A generator's plastic air cleaner case, 2.5 mm thick, is clamped at three points against 3 mm rubber, by M6 threads at up to 3 kN each. This spacer must carry that force past the plastic and the rubber to the metal behind, while leaving the rubber squeezed by about a fifth so that it seals. It stands in 9.8 mm holes in the case, under nuts or bolts with 14 mm flanges, among fuel vapour and vibration; 60,000 are needed a year.

The length is the decision that matters. Rubber squeezed by a fifth is 2.4 mm thick, and the case adds 2.5 mm, so the collar is 4.9 mm long. The thread can then be tightened to its 3 kN: the flange lands on the collar, the plastic can't creep under load, and the rubber always gets the same squeeze.

It is cut from S235 tube, 9.525 mm outside with a 1.5 mm wall. That leaves 0.3 mm in the case's hole and a 6.5 mm bore for the M6 thread. The ring's area is 37.8 mm², so 3 kN gives 79 MPa.

Sawing to length is all the shaping it needs. Tumbling takes off the burrs that would cut the rubber, and 8 µm of zinc keeps rust away.

The part in CadQuery (millimetres):

```python
"""Intake collar."""

import cadquery as cq

WALL = 2.5  # mouldings
SEAL_T, SEAL_SQUEEZE = 3, 0.6  # rubber sheet
SEAL_H = SEAL_T - SEAL_SQUEEZE
TUBE_WALL = 1.5
COLLAR_D = 9.525

d = COLLAR_D
length = WALL + SEAL_H
wall = TUBE_WALL

result = (
    cq.Workplane("XY")
    .circle(d / 2)
    .circle(d / 2 - wall)
    .extrude(length)
)
```
